A hydrogen cylinder lies lengthwise on a drone's upper deck, held near each end. Distances are from its axis.

- Cylinder: 139 mm across, varying by 1 mm; its length varies by 2 mm and it swells when filled. Each dome starts 12 mm outward of the support's middle and is 50 mm long.
- Sponge strip 20 × 3 mm lies between, squeezed by a third.
- Deck: 92 mm below. Tapping screws, 2.9 mm, rise 58 mm each side.
- Side walls: inner faces at ±143.2 mm; the same screws enter 23 mm below the axis.
- A band clamp 24 mm wide has eyes for M4 screws at ±80 mm, level with the axis. The screws stay in; a buckle opens the band at service.
- Cylinder and valve weigh 3.15 kg; at 28 m/s² that is 88 N, lengthwise on one support at worst.

40 a year.

This shape has a saddle, wall arms and an end stop in three directions, and only 40 are made a year. Printed in PA12 it is one piece without a mould.

The saddle's radius is 71.5 mm: 69.5 for the cylinder and 2 for the squeezed sponge. The body is 24 mm wide, like the band, but an I-section: a 2.4 mm web with 2.4 mm flanges round its edge. That puts the material where bending needs it.

An 8 mm rib reaches 24 mm out under the dome and follows its curve with 2.5 mm of play. It stops the cylinder from sliding yet lets it grow.

Two wings taper from 22 to 7 mm high and reach the walls, so the tall saddle is steadied there as well as at its feet. The band's screws bear its pull whenever the buckle is shut, so their bosses take metal inserts. The others cut their own thread in 2.3 mm holes.

The model, in CadQuery:

```python
"""Cradle. An I-section saddle with a stop under the dome, and two wings that hang it between the walls; its origin lies on the cylinder's axis, which runs along y."""

import cadquery as cq

HALF = 144
DECK = 1
WALL = 0.8
UPPER = 354
UPPER_TOP = UPPER + DECK
INNER = HALF - WALL
PILOT_HOLE = 2.3
TANK_D = 139
TANK_DOME = 50
TANK_Z = 447
CRADLE_W = 24
CRADLE_HALF = 87
CRADLE_FOOT = 58
CRADLE_STOP = 24
STRAP_X = 80
SADDLE_PLAY = 2
DOME_PLAY = 2.5
WING_Z, WING_T, WING_ROOT, WING_BOSS = 424, 5, 22, 4.5
SIDES = (1, -1)


def both(points):
    """The points, and their mirror images in x."""
    return [(side * x, *rest) for side in SIDES for x, *rest in points]


radius, base = TANK_D / 2 + SADDLE_PLAY, UPPER_TOP - TANK_Z
outline = [(-CRADLE_FOOT - 8, base), (CRADLE_FOOT + 8, base), (CRADLE_HALF, -20), (CRADLE_HALF, 0), (-CRADLE_HALF, 0), (-CRADLE_HALF, -20)]

# I-section saddle
cradle = (
    cq.Workplane("XZ")
    .polyline(outline).close()
    .extrude(CRADLE_W / 2, both=True)
    .cut(cq.Workplane("XZ").circle(radius).extrude(CRADLE_W, both=True))
)
pocket = (
    cq.Workplane("XZ", origin=(0, -1.2, 0))
    .polyline(outline).close()
    .offset2D(-2.4, "intersection")
    .extrude(CRADLE_W)
    .cut(cq.Workplane("XZ").circle(radius + 2.4).extrude(2 * CRADLE_W, both=True))
)
cradle = cradle.cut(pocket).cut(pocket.mirror("XZ"))

# stop under the dome
dome = (
    cq.Workplane("YZ", origin=(0, -CRADLE_W / 2, 0))
    .ellipse(TANK_DOME + DOME_PLAY, TANK_D / 2 + DOME_PLAY)
    .extrude(5, both=True)
)
stop = (
    cq.Workplane("XY", origin=(0, -CRADLE_W / 2 - CRADLE_STOP, base))
    .box(8, CRADLE_STOP, 40, centered=(True, False, False))
    .cut(dome)
)
stop_root = (
    cq.Workplane("XY", origin=(0, -CRADLE_W / 2, base))
    .box(8, CRADLE_W / 2, -TANK_D / 2 - DOME_PLAY - base, centered=(True, False, False))
)
cradle = cradle.union(stop.union(stop_root))

# wings, with a screw boss at each tip
for side in SIDES:
    root, tip = side * (STRAP_X - 4), side * (INNER - 1)
    wing = (
        cq.Workplane("XZ", origin=(0, 0, WING_Z - TANK_Z))
        .polyline([(root, -WING_ROOT / 2), (tip, 1 - WING_BOSS), (tip, WING_BOSS - 1), (root, WING_ROOT / 2)])
        .close()
        .extrude(WING_T / 2, both=True)
    )
    end = cq.Workplane("YZ", origin=(side * (INNER - 6), 0, WING_Z - TANK_Z))
    cradle = (
        cradle.union(wing)
        .union(end.circle(WING_BOSS).extrude(6, both=True))
        .cut(end.circle(PILOT_HOLE / 2).extrude(6, both=True))
    )

# strap posts
straps = cq.Workplane("XY").pushPoints(both([(STRAP_X, 0)]))
cradle = (
    cradle.union(straps.circle(5.5).extrude(-14))
    .cut(straps.circle(2.5).extrude(-6))
    .cut(straps.circle(2.1).extrude(-11))
)

# foot posts
feet = cq.Workplane("XY", origin=(0, 0, base)).pushPoints(both([(CRADLE_FOOT, 0)]))
cradle = (
    cradle.union(feet.circle(4.5).extrude(14))
    .cut(feet.circle(PILOT_HOLE / 2).extrude(11))
)

result = cradle
```
